Design the small gear that drives a robot's lift. It sits on an upright gearbox shaft and turns a large wheel at one sixth of its own speed.

Heights are from the shaft's shoulder. The shaft is 16 mm in diameter, ends at 35.5 mm, and has a 5 × 5 × 25 key and an M5 thread in its end for a screw and a 25 mm washer. The wheel has 144 teeth of module 2.5 at 20°. Its axis is 210 mm away and its teeth lie between 20 and 35 mm. Four screw heads stand round the shaft, from 30 mm off its axis outward, up to 4 mm high.

Peak torque is 12 N m at up to 150 rpm, in both directions, a few hundred short lifts a day. Greased, indoors. We build 150 robots a year with one each.

A sixth of 144 gives 24 teeth, and the pitch diameters of 60 and 360 mm match the 210 mm centres.

The tooth force is 12 / 0.03 = 400 N, about 31 MPa at the tooth root over the wheel's 15 mm face. Plain C45 without hardening is enough. The blank is turned, the keyway cut, and the teeth hobbed with the gear held on its bore, so that they run true to the shaft.

The teeth are 18 mm wide, from 18 to 36 mm up, and overlap the wheel on both sides despite height errors. Below them a 32 mm hub reaches down to the shoulder. It passes inside the screw heads and leaves 5.7 mm of wall over the keyway.

At 36 mm long, the gear stands 0.5 mm above the shaft's end, so the washer clamps the gear and not the shaft. Each tooth is thinned by 0.1 mm for backlash.

The part in build123d (millimetres):

```python
"""Drive pinion. z = 0 is its top, 36 mm above the shaft's shoulder."""

import math
from build123d import *

PAD_T = 12
RAIL_TOP = 179
SHIM_T = 2
LIFT_BASE_T = 12
LIFT_BASE_TOP = RAIL_TOP + PAD_T + SHIM_T + LIFT_BASE_T
MODULE = 2.5
DRIVE_TEETH = 24
BACKLASH = 0.1
GEAR_LOW = 224
PINION_W = 18
PINION_HUB = 32
GEAR_TOP = GEAR_LOW + PINION_W
ANGLE_SHAFT = 16
ANGLE_SHOULDER = 13
ANGLE_KEY = (5, 25, 3, 2.3)
DOWN = (Align.CENTER, Align.CENTER, Align.MAX)


def teeth(count):
    """Involute spur teeth of 20 degrees, the first on +x."""
    pitch_r, pressure = MODULE * count / 2, math.radians(20)
    base_r, root_r, tip_r = pitch_r * math.cos(pressure), pitch_r - 1.25 * MODULE, pitch_r + MODULE
    involute = lambda r: math.tan(a := math.acos(min(base_r / r, 1))) - a
    half = lambda r: (math.pi * MODULE / 2 - BACKLASH) / (2 * pitch_r) + involute(pitch_r) - involute(r)
    at = lambda r, a: (r * math.cos(a), r * math.sin(a))
    start, step, edges = max(base_r, root_r), 2 * math.pi / count, []
    for a in (k * step for k in range(count)):
        for side in (-1, 1):
            edges.append(Edge.make_three_point_arc(*(at(r, a + side * half(r)) for r in (start, (start + tip_r) / 2, tip_r))))
            if start > root_r:
                edges.append(Edge.make_line(at(root_r, a + side * half(start)), at(start, a + side * half(start))))
        edges.append(Edge.make_three_point_arc(at(tip_r, a - half(tip_r)), at(tip_r, a), at(tip_r, a + half(tip_r))))
        edges.append(Edge.make_three_point_arc(at(root_r, a + half(start)), at(root_r, a + step / 2), at(root_r, a + step - half(start))))
    return Face(Wire(edges))


def rims(builder, *places):
    """The round edges about z at these (diameter, z)."""
    return [e for e in builder.edges().filter_by(GeomType.CIRCLE) if any((e.arc_center - Vector(0, 0, z)).length < 0.01 and abs(2 * e.radius - d) < 0.01 for d, z in places)]


DRIVE_PINION_L = GEAR_TOP - (LIFT_BASE_TOP - LIFT_BASE_T + ANGLE_SHOULDER)
count = DRIVE_TEETH
hub = DRIVE_PINION_L
bore = ANGLE_SHAFT
key = ANGLE_KEY

with BuildPart() as gear:
    extrude(teeth(count), amount=PINION_W, dir=(0, 0, -1))
    Cylinder(PINION_HUB / 2, hub, align=DOWN)
    Hole(bore / 2)
    chamfer(rims(gear, (bore, 0), (bore, -hub), (PINION_HUB, -hub)), 0.5)
    Box(bore / 2 + key[3], key[0], hub, align=(Align.MIN, Align.CENTER, Align.MAX), mode=Mode.SUBTRACT)

result = gear.part
```
